Background: the open end of a torque motor's housing must be closed, and the closure carries two devices. 40 a year. Distances are from the housing's end face.
- Housing: 142 outside, 130.06 bore, six M3 screws on radius 68.
- Inside, windings up to 122 across end 1 below the face, and the stator's core ends 6 below it. A turning ring lies 2 below, and the hollow shaft that carries it, 45 across, ends 1.5 below.
- A slip ring capsule, 25 in diameter, passes through the centre. Its flange takes three M3 on radius 17.5, and a hood over it three M3 on radius 26.5.
- An index plunger, thread M10 x 1, hexagon 12, stands at radius 38 and locks the turning ring. The motor's peak of 22 N m may act on it.
- The capsule must run true to the motor's axis.
- Dusty surroundings.
- The cover is earthed through its bolted faces.

The plunger decides the thickness. 22 N m at a radius of 38 mm is 580 N sideways on its pin, so its thread gets 8 mm of metal. The same 8 mm serves the six M3 threads for capsule and hood. Outside this 100 mm boss nothing needs the depth, and the cover slopes down to a 4 mm rim for its own screws.

A ring-shaped spigot, 130.00 mm across, centres the cover in the 130.06 mm bore. It reaches 3 mm in and is only 3 mm wide, so it passes 1 mm outside the windings and stops 3 mm short of the core. The centre hole is 25.2, close round the capsule.

It is turned from 6061, spigot side first, then drilled, tapped and anodised, with the bolted faces masked so that they carry the earth. The rest of the inner face is flat, 2 mm clear of the turning ring and 1.5 mm clear of the shaft's end.

CAD program (build123d, mm):

```python
"""Motor cover."""

import math
from dataclasses import dataclass
from build123d import *

PITCH = {2: 0.4, 3: 0.5, 4: 0.7, 5: 0.8, 6: 1.0, 8: 1.25, 10: 1.5}
CLEARANCE = {3: 3.4, 4: 4.5, 5: 5.5, 6: 6.6, 8: 9.0, 10: 11.0}
POINT = 0.3  # height of a drill's point, in diameters
LEAD = 0.5  # lead-in chamfer of every bore and spigot


@dataclass(frozen=True)
class Holes:
    """Like holes in one face, whose z points out of the metal."""

    face: Plane
    at: list
    d: float
    depth: float
    blind: bool = False
    pitch: float = 0  # tapped
    reamed: bool = False
    counterbore: tuple = (0, 0)  # diameter, depth
    countersink: float = 0

    @property
    def drill_d(self):
        return round(self.d - self.pitch + 0.01, 1)

    @property
    def drill_depth(self):
        return self.depth + 3 * self.pitch * self.blind

    @property
    def seats(self):
        """Where the screws' heads bear."""
        return [self.face.location * Pos(u, v, -self.counterbore[1]) for u, v in self.at]


def tapped(face, at, size, depth, blind=True):
    return Holes(face, at, size, depth, blind, PITCH[size])


def cleared(face, at, size, depth, counterbore=(0, 0)):
    return Holes(face, at, CLEARANCE[size], depth, counterbore=counterbore)


def top(z):
    return Plane.XY.offset(z)


def polar(r, angle):
    return r * math.cos(math.radians(angle)), r * math.sin(math.radians(angle))


def circle_of(count, r, start=0):
    return [polar(r, start + 360 * k / count) for k in range(count)]


def outline(points):
    """A polygon; a third number rounds that corner."""
    with BuildSketch() as sketch:
        with BuildLine():
            Polyline(*[p[:2] for p in points], close=True)
        make_face()
        for x, y, radius in (p for p in points if len(p) > 2):
            fillet(sketch.vertices().sort_by_distance((x, y, 0))[0], radius)
    face = sketch.face()
    return face if face.normal_at().Z > 0 else -face


def chamfered(profile):
    """The corners (r, z) of a turned profile; a third number chamfers that corner."""
    points = []
    for before, here, after in zip(profile[-1:] + profile, profile, profile[1:] + profile[:1]):
        corner = Vector(here[:2])
        cuts = [corner + (Vector(p[:2]) - corner).normalized() * here[2] for p in (before, after)] if len(here) > 2 else [corner]
        points += [(p.X, p.Y) for p in cuts]
    return points


def turn(profile):
    """Revolves a profile about z, in the piece that is being built."""
    revolve(Plane.XZ * outline(chamfered(profile)), Axis.Z)


def drill(*patterns):
    """Sinks holes into the piece that is being built; threads are plain, at their major diameter."""
    for holes in patterns:
        r, core = holes.d / 2, holes.drill_d / 2
        profile = [(0, 0), (r, 0), (r, -holes.depth)]
        if holes.countersink:
            profile[1:2] = [(holes.countersink / 2, 0), (r, r - holes.countersink / 2)]
        if holes.counterbore[0]:
            d, depth = holes.counterbore
            profile[1:2] = [(d / 2, 0), (d / 2, -depth), (r, -depth)]
        if holes.blind and holes.pitch:
            profile += [(core, -holes.depth), (core, -holes.drill_depth)]
        profile.append((0, -holes.drill_depth - POINT * holes.drill_d * holes.blind))
        with Locations(*[holes.face.location * Pos(u, v) for u, v in holes.at]):
            add(Solid.revolve(Plane.XZ * outline(profile), 360, Axis.Z), mode=Mode.SUBTRACT)


REGISTER = 3  # how far the spigot reaches into the housing
TILT_STATOR_D = 130
LOCK_R = 38
MOTOR_D = 142
MOTOR_FLANGE = 4
MOTOR_COVER_BOSS_D = 100
MOTOR_COVER_THICK = 8
MOTOR_COVER_SCREWS = circle_of(6, (MOTOR_D + TILT_STATOR_D) / 4, 30)
CAPSULE_D = 25
CAPSULE_SCREWS, HOOD_SCREWS = circle_of(3, 17.5, 60), circle_of(3, 26.5, 60)


def capsule_holes(thick):
    return tapped(top(thick), CAPSULE_SCREWS + HOOD_SCREWS, 3, thick, blind=False)


CAPSULE_HOLE_R = CAPSULE_D / 2 + 0.1
MOTOR_COVER = [
    (CAPSULE_HOLE_R, 0), (TILT_STATOR_D / 2 - 3, 0), (TILT_STATOR_D / 2 - 3, -REGISTER), (TILT_STATOR_D / 2, -REGISTER, LEAD), (TILT_STATOR_D / 2, 0),
    (MOTOR_D / 2, 0, 0.3), (MOTOR_D / 2, MOTOR_FLANGE, 0.3), (MOTOR_COVER_BOSS_D / 2 + 4, MOTOR_FLANGE), (MOTOR_COVER_BOSS_D / 2, MOTOR_COVER_THICK), (CAPSULE_HOLE_R, MOTOR_COVER_THICK, LEAD),
]
MOTOR_COVER_HOLES = [
    cleared(top(MOTOR_FLANGE), MOTOR_COVER_SCREWS, 3, MOTOR_FLANGE),
    capsule_holes(MOTOR_COVER_THICK),
    Holes(top(MOTOR_COVER_THICK), [(-LOCK_R, 0)], 10, MOTOR_COVER_THICK, pitch=1),
]
profile = MOTOR_COVER
holes = MOTOR_COVER_HOLES

with BuildPart() as piece:
    turn(profile)
    drill(*holes)

result = piece.part
```
